Light leaks through the upper rear corners of a welded steel camera chamber, and I need them closed. Use x from the centre line, y rearward and z up, in mm.

The back plate's inner face is at y = 285. The side walls' inner faces are at x = ±196 up to z = 540, then lean in to x = ±120 at z = 740, where the roof lies. Each panel has a 1.21 thick, 16 wide flange against the back plate, and these flanges stop short of the corners. They leave gaps from about 4 below to 4 above the bend at z = 540. At the roof, the gaps cover the top 6 of the slope and the outer 16 of the roof on each side.

The coated chamber can be laid in any position. It sees 10 to 40 °C and no load. 1,500 chambers a year.

The gaps are irregular and vary with each weld, so a cut seal would never fit them all. Black silicone, gunned in with the chamber lying on its back, flows into them and cures in place. It grips the coated steel and gives a little as the panels warm.

I run it as one arch over both slopes and the roof instead of as four separate dabs. That is a single pass of the gun.

The bead stands 6 mm forward from the back plate and 4 mm in from the walls and roof. It therefore stands nearly 5 mm proud of the 1.21 mm flanges. At the gaps it also pushes about 1 mm outward into the openings.

Each leg starts at z = 523, so it overlaps 13 mm of unbroken flange below the lower gap. Further down the bent corner is closed and needs nothing until 4 mm above the deck, where the flange ends. That last gap is closed by a separate bead round the chamber's foot, run once the chamber is screwed to the deck.

The model, in build123d:

```python
"""Rear bead."""

import math
from build123d import *

CUT = Mode.SUBTRACT
UP = (0, 0, 1)
AFT = (0, 1, 0)
T = 1.21
BEND, LAP = 2 * T, 16
PLINTH_TOP = 92
LEDGE = 168
FLOOR = PLINTH_TOP + T
HALF, DEEP, EAVES, ROOF, ROOF_HALF = 196, 285, 540, 740, 120  # the chamber inside
LEAN, SLOPE = math.degrees(math.atan2(HALF - ROOF_HALF, ROOF - EAVES)), math.hypot(HALF - ROOF_HALF, ROOF - EAVES)
BEAD = 6  # of black sealant in the chamber's seams
LENS_Y = 135
LENS_OPENING = 44
SHIFT = 56
LEVER_AT = (50, 88)
LEVER_D = 8


def hand(points, side):
    return [(side * p[0], *p[1:]) for p in points]


def both(half):
    return half + hand(half, -1)[::-1]


def box(x0, x1, y0, y1, r=0):
    return [(x0, y0, r), (x1, y0, r), (x1, y1, r), (x0, y1, r)]


def outline(points, grow=0):
    """A face through corners (x, y, radius); a point without a radius is the middle of an arc."""
    if sum(p[0] * q[1] - p[1] * q[0] for p, q in zip(points, points[1:] + points[:1])) < 0:
        points = points[:1] + points[:0:-1]
    ring = points + points[:1]
    wire = Wire([Edge.make_line(p[:2], q[:2]) if len(q) == 3 else Edge.make_three_point_arc(p[:2], q, ring[k + 2][:2])
                 for k, (p, q) in enumerate(zip(ring, ring[1:])) if len(p) == 3])
    face = Face(wire.offset_2d(grow, Kind.INTERSECTION) if grow else wire)
    for x, y, r in (p for p in points if len(p) == 3 and p[2]):
        face = face.fillet_2d(r + grow, [face.vertices().sort_by_distance((x, y, 0))[0]])
    return face


def slab(points, z0, z1, plane=Plane.XY, grow=0):
    return Solid.extrude(plane.offset(z0) * outline(points, grow), plane.z_dir * (z1 - z0))


def holes(places, d, long=16):
    return [p * Solid.make_cylinder(d / 2, long, Plane.XY.offset(-long / 2)) for p in places]


def strip(path, z0, z1, plane, t=T):
    """Sheet bent along a path, with the metal on its left, from z0 to z1 across."""
    ways = [(Vector(q) - Vector(p)).normalized() for p, q in zip(path, path[1:])]
    near, far = [], []
    for p, a, b in zip(path, ways[:1] + ways, ways + ways[-1:]):
        turn, out = a.cross(b).Z, Vector(p) + Vector(0, 0, 1).cross(a + b) * t / (1 + a.dot(b))
        near.append((*p, 0 if a is b else 2 * t if turn > 0 else t))
        far.append((out.X, out.Y, 0 if a is b else t if turn > 0 else 2 * t))
    return slab(near + far[::-1], z0, z1, plane)


def sheet(parts, *cuts):
    """One blank: its panels and flanges, less the openings and holes."""
    with BuildPart() as part:
        add(parts)
        for cut in cuts:
            add(cut, mode=CUT)
    return part.part


def clear(*names, d=4.5):
    return holes([p for name in names for p in PLACES[name]], d, 14)


def seats(host):
    """The holes of what is pressed into a piece."""
    return [hole for name, (where, d) in PRESSED_IN.items() if where == host for hole in holes(PLACES[name], d, 8)]


def make_wall(side):
    """A side of the chamber: upright, then leaning in, with laps to the deck, the front plate and the back plate."""
    short, slope = SLOPE - 2, Plane((HALF, 0, EAVES), x_dir=AFT, z_dir=(ROOF_HALF - HALF, 0, ROOF - EAVES))
    top = slope.origin + slope.z_dir * short
    laps = [(DEEP - T, LAP - T), (DEEP - T, 0), (T, 0), (T, -LAP)]
    wall = sheet([strip([(LEDGE, FLOOR), (HALF + T, FLOOR), (HALF + T, EAVES + T * math.tan(math.radians(LEAN / 2))), tuple(top - slope.y_dir * T)[::2]], BEND - DEEP, -T - BEND, Plane.XZ),
                  strip(laps, FLOOR + 4, EAVES - 4, Plane((HALF, 0, 0), x_dir=AFT, z_dir=UP)), strip(laps, 4, short - 4, slope)])
    if side < 0:
        return sheet(wall.mirror(Plane.YZ), seats("Wall"), clear("Deck screw"))
    return sheet(wall, seats("Wall"), seats("Right wall"), clear("Deck screw"), clear("Grommet", d=GROMMET[0]))


def make_right_wall():
    return make_wall(1)


def make_left_wall():
    return make_wall(-1)


def make_roof():
    lean = math.radians(LEAN)
    ridge = ROOF_HALF + T / math.cos(lean)
    eaves = (ridge + LAP * math.sin(lean), ROOF - LAP * math.cos(lean))
    lever = box(LEVER_AT[0] - SHIFT - LEVER_D / 2, LEVER_AT[0] + LEVER_D / 2, LEVER_AT[1] - 4.5, LEVER_AT[1] + 4.5, 3)  # its ends stop the lever
    return sheet([strip([(-eaves[0], eaves[1]), (-ridge, ROOF), (ridge, ROOF), eaves], BEND - DEEP, -T - BEND, Plane.XZ),
                  strip([(DEEP, ROOF - LAP), (DEEP, ROOF + T), (T, ROOF + T), (T, ROOF - LAP)], LAP - ROOF_HALF, ROOF_HALF - LAP, Plane.YZ)],
                 slab(lever, ROOF, ROOF + T), holes([Pos(0, LENS_Y, ROOF)], LENS_OPENING), seats("Roof"))


GROMMET = (12, 8)
P = PLACES = {name: [Pos()] for name in ("Plinth", "Socket panel", "Deck", "Front plate", "Right wall", "Left wall", "Roof", "Back plate", "Slider guide", "Mast", "Camera arm",
                                         "Camera channel", "Door plate", "Tray", "Drawer plate", "Cover", "Reflector", "UV glass", "Glass frame", "Glass pad", "Glass joint",
                                         "Sill rail", "Jamb plate", "Stay", "Stay bracket", "Front bead", "Rear bead", "Floor bead")}
PRESSED_IN = {  # the piece that each is pressed into, and its hole
    "Foot nut": ("Plinth", 8.7), "Plinth nut": ("Plinth", 5.4), "Earth stud": ("Plinth", 4), "Board standoff": ("Socket panel", 4.2), "Inlet nut": ("Socket panel", 4.2),
    "Shelf nut": ("Socket panel", 5.4), "Shelf mount": ("Socket panel", 5.4), "Panel stud": ("Socket panel", 4), "Clip standoff": ("Deck", 7.1), "Deck stud": ("Deck", 4),
    "Front nut": ("Front plate", 5.4), "Wall nut": ("Wall", 5.4), "Switch standoff": ("Right wall", 4.2), "Wall mount": ("Right wall", 5.4), "Roof nut": ("Roof", 5.4),
    "Back nut": ("Back plate", 5.4), "Back mount": ("Back plate", 5.4), "Mast nut": ("Mast", 5.4), "Knob nut": ("Camera arm", 8.7), "Guide stud": ("Camera arm", 6),
    "Door nut": ("Door plate", 4.2), "Stay stud": ("Stay", 4), "Drawer nut": ("Drawer plate", 4.2),
    "Tray nut": ("Tray", 5.4), "Cut-out nut": ("Tray", 4.2), "Tray mount": ("Tray", 5.4), "Reflector standoff": ("Tray", 7.1), "Tray stud": ("Tray", 4)}
y = DEEP - BEAD

arch = lambda low: both([(HALF, low, 0), (HALF, EAVES, 0), (ROOF_HALF, ROOF, 0)])

result = sheet(slab(arch(EAVES - LAP), -y - BEAD, -y, Plane.XZ, 1), slab(arch(FLOOR), -DEEP, 0, Plane.XZ, 2 - BEAD), make_right_wall(), make_left_wall(), make_roof())
```
